Please design the bracket that holds a shin support's arm on the lower leg of a walking exoskeleton.

The leg bar is 19.96 mm wide, with a flat outer face. That face is the datum. It has tapped M5 holes on its centre line, 20 mm apart and at least 18 mm deep. The arm is a 12 mm round steel rod that runs fore and aft. Its axis is 8 mm outside the face, midway in height between two of the holes. It reaches 28 mm behind the bar's centre line.

A fitter slides the arm to suit the wearer's leg and then locks it with a hex key. In use the shin loads the arm with 820 N fore and aft, at a point up to 120 mm inward of the arm's axis. The bracket must not creep round the bar.

Indoor use, 20 pieces a year.

820 N at 120 mm tries to swing the arm with 98 N m, so the arm needs a long hole. I make the block 30 mm deep fore and aft. The ends of the hole then see about 98 / 0.020 = 4.9 kN. Only 2 mm of metal lies between hole and bar, but the bar's face backs it.

Two M5 screws go into the bar, 10 mm above and below the arm. The block pries on the bar's edge, 10 mm from them, which pulls about 4.6 kN on each. That calls for class 12.9 screws, well tightened. Their heads are sunk 7 mm. Lips 4 mm deep on both sides of the bar take the fore-and-aft push, so the screws do not shear.

Two M5 set screws from outside, 16 mm apart, lock the arm and share the 820 N along it.

The block is 34 mm high, in 7075, milled in two set-ups with the arm's hole drilled in a jig.

The part in build123d (millimetres):

```python
"""Shin saddle. Straddles the shank bar's outer face, at x = 0, and holds the shin arm."""

from build123d import *

CLEAR = {2: 2.4, 3: 3.4, 4: 4.5, 5: 5.5, 6: 6.6, 8: 9, 10: 11}
SHANK_W = 20
SADDLE, SADDLE_LIP, SADDLE_SEAT = (20, 30, 34), 4, 13
ARM_D = 12
ARM_OUT = 8
DOWN = (Align.CENTER, Align.CENTER, Align.MAX)


def facing(at, out):
    """A place whose z points along out."""
    return Plane(at, z_dir=out).location


def bore(d, depth):
    Cylinder(d / 2, depth, align=DOWN, mode=Mode.SUBTRACT)


def saddle_outline():
    with BuildSketch() as outline:
        RectangleRounded(SADDLE[1], SADDLE[2], 3)
    return outline.sketch


SADDLE_SCREWS, SADDLE_SET_SCREWS = (-10, 10), (-8, 8)

with BuildPart() as saddle:
    extrude(Plane.YZ.offset(-SADDLE_LIP) * saddle_outline(), SADDLE[0] + SADDLE_LIP)
    Box(SADDLE_LIP, SHANK_W, SADDLE[2], align=(Align.MAX, Align.CENTER, Align.CENTER), mode=Mode.SUBTRACT)
    with Locations(facing((ARM_OUT, 0, 0), (0, 1, 0))):
        Cylinder(ARM_D / 2 + 0.05, SADDLE[1], mode=Mode.SUBTRACT)
    with Locations(*[facing((SADDLE[0], 0, z), (1, 0, 0)) for z in SADDLE_SCREWS]):
        bore(CLEAR[5], SADDLE[0])
        bore(9, SADDLE[0] - SADDLE_SEAT)
    with Locations(*[facing((SADDLE[0], y, 0), (1, 0, 0)) for y in SADDLE_SET_SCREWS]):
        bore(5, SADDLE[0] - ARM_OUT)

result = saddle.part
```
